The mains inlet of a laboratory instrument has to stand on the chassis, so that the casing can be lifted away without unplugging wires. This part holds it. Taking the chassis top as height 0 and the inlet flange's seat as depth 0, the inlet is centred at height 49 mm and snaps into an opening 27.5 × 47.5 mm (width × height) in a 2 mm panel. Two M4 screws enter the chassis from above, 28 mm apart and 19 mm forward of the seat. The drive board lies over them, its underside 8 mm above the chassis and its rear edge 10 mm forward of the seat. Plugging in and pulling out the cord loads the inlet with up to 50 N, at height 35.5 mm. The part must be earthed through the chassis. Dry, indoor use; 3,000 a year.

The inlet's catches want a 2 mm panel, so the whole bracket is 2 mm galvanised sheet: laser-cut, bent once, and used without paint so that it earths through its screws.

The upright is 44 mm wide, which leaves 8.25 mm of metal on each side of the opening. The foot turns forward, away from the plug, and reaches 26 mm from the seat. Its 4.5 mm holes lie 15 mm from the bend, clear of the metal that stretches there and open to a screwdriver from above until the drive board goes on, so the bracket is screwed down before the board is fitted.

The 50 N acts 31.5 mm above the start of the bend. Bending there is 50 × 31.5 / (44 × 2² / 6) = 54 MPa. Beside the opening the two narrow strips see about 47 MPa, and the foot, across its screw holes, about 74 MPa when the plug is pushed in. All lie below the yield of this steel, so the bracket needs no gussets. The inside bend radius is 2 mm, one sheet thickness.

CAD program (FreeCAD, mm):

```python
"""Inlet bracket.

The origin is the centre of the opening, on the flange's seat and 49 mm above
the chassis top; y is up and z points toward the plug. INLET, CHASSIS_Z and
BRACKET_SCREWS are places in the instrument, where z is the height over the
bench and y points to the back.
"""

import math

import FreeCAD as App
import Part
from FreeCAD import Vector

INLET = Vector(0, 118, 88)  # on the chassis, so that the housing lifts off it
INLET_CUT = (27.5, 47.5)  # IEC 60320 C14 with a switch and a 5 x 20 fuse, T 3.15 A
SHEET_T = 2
CHASSIS_Z = 33
CHASSIS_T = 6
BED_Z = CHASSIS_Z + CHASSIS_T
BRACKET_W, BRACKET_LOW, BRACKET_TOP, BRACKET_LEG = 44, BED_Z + 2 * SHEET_T - INLET.z, 33, 22
BRACKET_SCREWS = [(-14, 99), (14, 99)]


def bracket_profile():
    """The sheet from the side, its foot bent forward (-z) with an inside radius of one thickness."""
    bend_z = -2 * SHEET_T
    leg_end = bend_z - BRACKET_LEG

    def point(y, z):
        return Vector(-BRACKET_W / 2, y, z)

    def on_bend(radius, angle):
        a = math.radians(angle)
        return point(BRACKET_LOW + radius * math.cos(a), bend_z + radius * math.sin(a))

    outer = [on_bend(2 * SHEET_T, a) for a in (90, 135, 180)]
    inner = [on_bend(SHEET_T, a) for a in (180, 135, 90)]
    top, under = point(BRACKET_TOP, 0), point(BRACKET_TOP, -SHEET_T)
    foot_out = point(BRACKET_LOW - 2 * SHEET_T, leg_end)
    foot_in = point(BRACKET_LOW - SHEET_T, leg_end)
    curves = [
        Part.LineSegment(top, outer[0]),
        Part.Arc(*outer),
        Part.LineSegment(outer[2], foot_out),
        Part.LineSegment(foot_out, foot_in),
        Part.LineSegment(foot_in, inner[0]),
        Part.Arc(*inner),
        Part.LineSegment(inner[2], under),
        Part.LineSegment(under, top),
    ]
    return Part.Face(Part.Wire([c.toShape() for c in curves]))


bracket = bracket_profile().extrude(Vector(BRACKET_W, 0, 0))

# top corners
corners = [e for e in bracket.Edges
           if abs(e.CenterOfMass.y - BRACKET_TOP) < 1e-6 and abs(e.Length - SHEET_T) < 1e-6]
bracket = bracket.makeFillet(3, corners)

cut_w, cut_h = INLET_CUT
cuts = [Part.makeBox(cut_w, cut_h, 3 * SHEET_T, Vector(-cut_w / 2, -cut_h / 2, -2 * SHEET_T))]
for x, y in BRACKET_SCREWS:
    base = Vector(INLET.x - x, BED_Z - INLET.z - 1.5 * SHEET_T, y - INLET.y)
    cuts.append(Part.makeCylinder(2.25, 3 * SHEET_T, base, Vector(0, 1, 0)))

result = bracket.cut(cuts).removeSplitter()
Part.show(result)
```
